- Gear segment that drives a rack down when the lever of a mop wringer is pulled. One at each side, as mirror images.
- Datum: the axis, and the middle plane of the teeth.
- Rack: module 4, 20°, face 17 mm, pitch line 44 mm from the axis, stroke 90 mm.
- Drive: a steel hexagon bar, 14 mm across flats, right through. One flat faces the middle of the tooth arc.
- Bearings: plain plastic bores of 33 mm on both sides, narrowing by 1° outward, from 2.3 mm to about 13 mm from the middle plane. Their bosses are up to 39.4 mm outside.
- Loads: 25.8 N m from the bar, 586 N at the teeth; twice that once.
- Swing 117°, 100,000 wrings, wet and greased.
- Pushed on by hand; 60,000 a year.

A swing of 117° needs only part of a gear: ten teeth of a 22-tooth wheel. I mould it in nylon with 30 % glass, symmetrical about its middle plane so that it fits either side.

Solid teeth would see 586/(17 × 4 × 0.33) = 26 MPa. Their roots are fully rounded, and cored to keep the walls even. A 2.4 mm spoke backs each tooth, on a 4 mm web. The spokes stop 22 mm from the axis to clear the bearings' bosses, and the web alone runs on to the hub.

The hub is its own journal, 32.5 mm across and tapered like the bearings. The 0.5 mm of play covers moulding scatter and swelling. Over 20 mm of length the pressure is about 1 MPa.

The hexagon seat is 14.2 mm across flats, so it goes on by hand. It is straight for 15 mm, so the bar bears along that length, and drafted beyond. The hub is cored behind the hexagon's corners, which leaves a spoke behind each flat. With a flat facing the teeth, the weld line misses the corners.

The model, in FreeCAD:

```python
"""Sector. Symmetric about X and about its middle plane, so that it serves both sides."""

import math
import FreeCAD as App
import Part
from FreeCAD import Vector

DRAFT, SEAT_DRAFT = 1, 0.6
PLAY = 0.3  # the hub ends so far short of the housing's inner face
WALL = 4
MODULE, TEETH, SECTOR_TEETH, PRESSURE, BACKLASH = 4, 22, 10, 20, 0.5
FACE = 17
WEB = 4
SPOKE = 2.4
TOOTH_RIM = 4.5
TOOTH_CORE = 3
BEARING_D = 33
HOOP_D = 46
HUB_D = BEARING_D - 0.5  # play for the scatter of two mouldings and the swelling of wet nylon
HUB_SEAT, HUB_HEX_PLAY, HUB_CORE, HUB_CORE_R = 15, 0.2, (9.5, 2.4), 12.2
HUB_HEX_ANGLE = 30  # a flat faces the teeth, so that the moulding's weld line misses the corners
PITCH_R = MODULE * TEETH / 2
GEAR_X = WALL + 0.5 + FACE / 2  # middle plane of the teeth, from the inner face of the wringer's housing
HEX_AF = 14
Z = Vector(0, 0, 1)


def slope(angle):
    return math.tan(math.radians(angle))


def polar(radius, angle):
    return radius * math.cos(math.radians(angle)), radius * math.sin(math.radians(angle))


def post(d, z0, z1, draft):
    """A boss, pin or cored hole, d across at z0, that narrows toward z1 (widens, if the draft is negative)."""
    height = z1 - z0
    return Part.makeCone(d / 2, d / 2 - height * slope(draft), height, Vector(0, 0, z0))


def polygon(points, z):
    """Closed outline through the points, at height z."""
    corners = [Vector(x, y, z) for x, y in points]
    return Part.makePolygon(corners + corners[:1])


def ring(shape, radius, start, pitch, count):
    """Copies of a shape, moved out to the radius and turned about Z."""
    moved = shape.translated(Vector(radius, 0, 0))
    return [moved.rotated(Vector(0, 0, 0), Z, start + pitch * i) for i in range(count)]


root, tip, base = PITCH_R - 1.25 * MODULE, PITCH_R + MODULE, PITCH_R * math.cos(math.radians(PRESSURE))
step, reach, hub_l = 360 / TEETH, 180 * SECTOR_TEETH / TEETH, GEAR_X - PLAY


def involute(r):
    angle = math.acos(min(base / r, 1))
    return math.degrees(math.tan(angle) - angle)


half = math.degrees((math.pi * MODULE - BACKLASH) / 4 / PITCH_R) + involute(PITCH_R)


def flank(way, z):
    draft_by = z * slope(SEAT_DRAFT)
    points = [polar(r, way * (step / 2 - half + involute(r))) for r in (base, PITCH_R, tip + 0.3)]
    return [Vector(x, y + way * draft_by * 1.2, z) for x, y in points]


def hexagon(af):
    """Corners of the hub's hexagon, af across flats."""
    return [polar(af / 2 / math.cos(math.radians(30)), HUB_HEX_ANGLE + 60 * i) for i in range(6)]


outlines = []
for z in (0, FACE / 2):
    upper, lower = flank(1, z), flank(-1, z)
    outer = Vector(tip + 2, 0, z)
    bottom = Vector(root - z * slope(SEAT_DRAFT), 0, z)
    outlines.append(
        Part.Wire(
            [
                Part.LineSegment(outer, lower[2]).toShape(),
                Part.Arc(lower[2], lower[1], lower[0]).toShape(),
                Part.Arc(lower[0], bottom, upper[0]).toShape(),
                Part.Arc(upper[0], upper[1], upper[2]).toShape(),
                Part.LineSegment(upper[2], outer).toShape(),
            ]
        )
    )
gap = Part.makeLoft(outlines, True, False)

# segment, and gaps with fully rounded roots
wedge = Part.Face(polygon([(0, 0), polar(2 * tip, -reach), (2 * tip, 0), polar(2 * tip, reach)], 0))
# leaning toward the teeth gives both straight sides their draft
lean = FACE / 2 * slope(SEAT_DRAFT) / math.sin(math.radians(reach))
sector = post(2 * tip, 0, FACE / 2, SEAT_DRAFT).common(wedge.extrude(Vector(lean, 0, FACE / 2)))
sector = sector.cut(ring(gap, 0, -reach, step, SECTOR_TEETH + 1))

# pockets down to the web leave a rim, a spoke behind each cored tooth, and room for the bearings
teeth = (step / 2 - reach, step, SECTOR_TEETH)
pocket_top = WEB / 2 + FACE / 2
spoke_outlines = []
for z, inset in ((WEB / 2, 0), (pocket_top, FACE / 2 * slope(DRAFT))):
    x, y = (root - HOOP_D / 2 + 2) / 2 - inset, SPOKE / 2 - inset
    spoke_outlines.append(polygon([(-x, -y), (x, -y), (x, y), (-x, y)], z))
spoke = Part.makeLoft(spoke_outlines, True, True)
spokes = ring(spoke, (root + HOOP_D / 2) / 2, *teeth)
# the cone's seam is turned away from the teeth, so that it splits no pocket wall
pockets = post(2 * (root - TOOTH_RIM), WEB / 2, pocket_top, -DRAFT).rotated(Vector(0, 0, 0), Z, 180).cut(spokes)
tooth_core = post(TOOTH_CORE, WEB / 2, pocket_top, -DRAFT)
tooth_cores = ring(tooth_core, root, *teeth)
sector = sector.cut(pockets).cut(tooth_cores)

# the web runs on round the hub, which is a journal at both ends
sector = sector.fuse(post(HOOP_D, 0, WEB / 2, DRAFT)).fuse(post(HUB_D, WEB / 2, hub_l, DRAFT)).removeSplitter()

# the hub is cored behind the corners of its hexagon, so that a spoke backs each flat
core_l, core_w = HUB_CORE
core_z, core_depth = WEB / 4, hub_l - WEB / 4
core_y = (core_l - core_w) / 2
top_r = core_w / 2
bottom_r = top_r - core_depth * slope(DRAFT)
section = Part.makePolygon(
    [
        Vector(-bottom_r, -core_y, core_z),
        Vector(bottom_r, -core_y, core_z),
        Vector(top_r, -core_y, hub_l),
        Vector(-top_r, -core_y, hub_l),
        Vector(-bottom_r, -core_y, core_z),
    ]
)
core_end = Part.makeCone(bottom_r, top_r, core_depth, Vector(0, core_y, core_z), Z, 180)
hub_core = (
    Part.Face(section)
    .extrude(Vector(0, 2 * core_y, 0))
    .multiFuse([core_end, core_end.rotated(Vector(0, 0, 0), Z, 180)])
    .removeSplitter()
)
sector = sector.cut(ring(hub_core, HUB_CORE_R, HUB_HEX_ANGLE, 60, 6))

# a straight seat for the stub axle, with a drafted lead-in at each end
seat_af = HEX_AF + HUB_HEX_PLAY
seat = Part.Face(polygon(hexagon(seat_af), 0)).extrude(Vector(0, 0, HUB_SEAT / 2))
lead_in = Part.makeLoft(
    [
        polygon(hexagon(seat_af), HUB_SEAT / 2),
        polygon(hexagon(seat_af + 2 * hub_l * slope(SEAT_DRAFT)), HUB_SEAT / 2 + hub_l),
    ],
    True,
    True,
)
sector = sector.cut(seat).cut(lead_in)

result = sector.fuse(sector.mirror(Vector(0, 0, 0), Z)).removeSplitter()
Part.show(result)
```
